This is the rear wall of a stone saw's box column. The electrical cabinet hangs on it, and a fitter works through it.

Datum: the middle of its lower edge, on the column's foot; sideways is positive away from the bed.

- Column: 530 wide, 1751 high between foot and head; side walls 12 thick.
- Cabinet, about 60 kg: M10 at ±215, heights 566 and 1186. Its earth bar: M6 at -98 and -202, height 491. Its cables enter at the middle, height 491, through a grommet for a 60 mm hole.
- Inside, a pivot nut of 58 mm diameter sits at -198, height 1703, 165 in from the outer face. A hand with a hook spanner must reach it, and the opening must be closable.
- The column bends under 12 kN m sideways and 6 kN m forward.
- Splash water. 60 a year.

As one wall of the box, the plate carries the forward moment as plain tension or pressure: 6 kN m over a depth of about 0.28 m is 21 kN. A 10 mm plate, 530 wide, sees 4 MPa. At the widest opening 370 mm remains, for 6 MPa. The 12 kN m sideways run chiefly in the side walls, 0.52 m apart: 23 kN on 12 x 265 mm is 7 MPa, even if the front and this plate gave no help, and the plate's edges share that stress. Together it is a nominal 13 MPa at most; the corners of the hand opening raise that about threefold, to 40 MPa, which is still little for S235. The thickness thus comes from stiffness and from the threads: 10 mm gives the M10 screws a full diameter of engagement.

The hand opening is 160 wide and 120 high with corners of 30. Its middle is at -150, height 1661, so the nut shows in its upper part. The nut's axis is upright: the spanner swings level beside it, where the opening reaches 128 mm toward the column's middle, and the hand has room below. Four M6 threads round it take a cover.

The cable hole is 60 across. The cabinet's four M10 and the earth bar's two M6 threads follow their neighbours.

It is laser-cut S235, the full width of the column, and welded over the edges of both side walls. The threads are made after welding, when the plate no longer moves.

The model, in CadQuery:

```python
"""Column back.

z is the height over the floor, and the plate's lower edge lies at z = 379. x is measured from the column's front, so the outer face is x = -300.
y is 0 in the middle and positive away from the bed.
"""

import cadquery as cq


def both(offset, centre=0):
    return centre - offset, centre + offset


def grid(xs, ys):
    """Every point from these coordinates."""
    return [(x, y) for x in xs for y in ys]


FACED_PLATE = 25  # plate that is milled once it is welded in
WEB = 10
HEAVY = 20
MODULE = 4
PINION_TEETH = 24
PINION_RADIUS = MODULE * PINION_TEETH / 2
RACK_SIZE = 40
CARRIER_Z = (565, 605)
PINION_Z = CARRIER_Z[0] - RACK_SIZE + MODULE - PINION_RADIUS
TABLE_GEAR = (90, 103, 135, 130, 35, 130, 165, 280)  # NMRV 090, standing with its worm and motor below
SHIM = (35, 2)  # under the drive plate; its thickness sets the backlash
BASE_TOP = PINION_Z - TABLE_GEAR[2] - HEAVY - SHIM[1]
COLUMN_HALF = 265
COLUMN_DEPTH = 300
COLUMN_TOP = 2150
BASE_PAD = (480, 80, 32)
FOOT_REBATE = (260, 2)
COLUMN_SEAT = BASE_TOP + BASE_PAD[2]
COLUMN_Z = (COLUMN_SEAT - FOOT_REBATE[1] + FACED_PLATE, COLUMN_TOP - HEAVY)
HAND_HOLE_SPOT = (-COLUMN_DEPTH, -150, 2040)
HAND_HOLE = (120, 160)  # height, width
HAND_COVER_HOLES = grid(both(68), both(88))
CABINET_Z = 1220
CABINET_HOLES, CABINET_PORT, PORT_D = grid(both(215), (-275, 345)), (0, -350), 60
EARTH_BAR_SPOT = (150, -350)
EARTH_BAR_HOLES = grid(both(52), (0,))

EARTH_SCREWS = [(EARTH_BAR_SPOT[0] + x, EARTH_BAR_SPOT[1] + y) for x, y in EARTH_BAR_HOLES]


def make_column_back():
    outer_face = cq.Workplane("YZ", origin=(-COLUMN_DEPTH, 0, 0))
    hand_y, hand_z = HAND_HOLE_SPOT[1:]

    hand_hole = (
        outer_face.moveTo(hand_y, hand_z)
        .rect(HAND_HOLE[1], HAND_HOLE[0])
        .extrude(WEB)
        .edges("|X")
        .fillet(30)
    )

    return (
        outer_face.moveTo(0, sum(COLUMN_Z) / 2)
        .rect(2 * COLUMN_HALF, COLUMN_Z[1] - COLUMN_Z[0])
        .extrude(WEB)
        .pushPoints([(-x, CABINET_Z + y) for x, y in CABINET_HOLES])
        .circle(10 / 2)
        .cutBlind(WEB)
        .pushPoints([(-x, CABINET_Z + y) for x, y in EARTH_SCREWS])
        .circle(6 / 2)
        .cutBlind(WEB)
        .pushPoints([(-CABINET_PORT[0], CABINET_Z + CABINET_PORT[1])])
        .circle(PORT_D / 2)
        .cutBlind(WEB)
        .cut(hand_hole)
        .pushPoints([(hand_y + y, hand_z + z) for z, y in HAND_COVER_HOLES])
        .circle(6 / 2)
        .cutBlind(WEB)
    )


result = make_column_back()
```
